When a quadcopter comes down nose first on a stone or bank, something replaceable should scrape instead of its main body plate. That is this part's job.

Datum: body centre, x left, y aft. The body plate above is flat and 3 mm thick. Before its corners are rounded, its front edge runs through (0, −98), (±7.5, −96.5), (±11, −100.5), (±17, −95) and (±21.5, −85.5). Above it stand two posts tapped M3, at (±15.7, −85.5), with clearance holes through the body plate below them. Nothing may stand proud underneath to catch on stones.

Take the aircraft with its battery resting on the part: 1.7 kg, or 17 N, plus scraping. Dry, dusty fields. It should cost very little. Quantity is 10,000 a year.

A cheap wear part suits phenolic laminate, routed from flat sheet. Two M3 countersunk screws into the posts hold it, so the underside stays flush and a worn plate comes off with one key.

The countersinks set the thickness. From 6.8 mm down to a 3.2 mm hole at 90 degrees takes (6.8 − 3.2)/2 = 1.8 mm of depth. A 2.25 mm sheet leaves 0.45 mm of straight hole below the cone.

The outline follows the body plate's nose but stands about 1.5 mm further forward at its two horns and slightly wider at the sides, so this edge meets the ground before the body plate's. The rear edge stops within 8 mm behind the screws, because only the nose needs cover. Two windows flank the centreline. With 17 N spread over a flat backing, strength isn't in question; wear is, and that needs field hours.

The part in OpenSCAD (millimetres):

```openscad
// Chin plate, drawn upside down: its countersunk face, which looks down in the aircraft, is on top, and z = 0 lies against the body plate.

$fn = 96;
eps = 0.01;

SKID_T = 2.25;
M3_CLEAR = 3.2;
SINK_D = 6.8;  // ISO 10642 M3
NOSE_POST = [15.7, -85.5];

CHIN_EDGE = [[0, -100, 8], [7, -98.5, 2], [11, -102, 2], [17.5, -96, 10], [21.8, -85.5, 6], [16.5, -77.5, 2], [0, -83.5, 5]];
CHIN_WINDOW = [[1.5, -95, 1.5], [6.5, -95, 1.5], [8.5, -85, 1.5], [1.5, -87.5, 1.5]];

function pair(x, y) = [[x, y], [-x, y]];

function unit(v) = v / norm(v);

// Points of the arc of radius r that rounds corner p between its neighbours a and b.
function corner_arc(a, p, b, r) =
    let (
        u = unit(a - p),
        v = unit(b - p),
        half_angle = acos(u * v) / 2,
        centre = p + unit(u + v) * r / sin(half_angle),
        start = p + u * r / tan(half_angle) - centre,
        from = atan2(start[1], start[0]),
        sweep = (180 - 2 * half_angle) * sign(cross(v, u)),
        steps = max(2, ceil(abs(sweep) * $fn / 360))
    )
    [for (i = [0 : steps]) centre + r * [cos(from + sweep * i / steps), sin(from + sweep * i / steps)]];

function xy(c) = [c[0], c[1]];

// A face through [x, y, corner radius].
module outline(corners) {
    n = len(corners);
    polygon([
        for (i = [0 : n - 1])
            each corner_arc(xy(corners[(i + n - 1) % n]), xy(corners[i]), xy(corners[(i + 1) % n]), corners[i][2])
    ]);
}

module both_sides(half) {
    outline(concat(half, [
        for (i = [len(half) - 1 : -1 : 0])
            if (half[i][0] != 0) [-half[i][0], half[i][1], half[i][2]]
    ]));
}

// Through hole with a 90 degree countersink, its mouth at z = SKID_T.
module countersunk_hole() {
    sink = (SINK_D - M3_CLEAR) / 2;
    translate([0, 0, -eps])
        cylinder(d = M3_CLEAR, h = SKID_T + 2 * eps);
    translate([0, 0, SKID_T - sink])
        cylinder(r1 = M3_CLEAR / 2, r2 = SINK_D / 2 + eps, h = sink + eps);
}

difference() {
    linear_extrude(height = SKID_T)
        difference() {
            both_sides(CHIN_EDGE);
            outline(CHIN_WINDOW);
            mirror([1, 0]) outline(CHIN_WINDOW);
        }
    for (p = pair(NOSE_POST[0], NOSE_POST[1]))
        translate([p[0], p[1], 0])
            countersunk_hole();
}
```
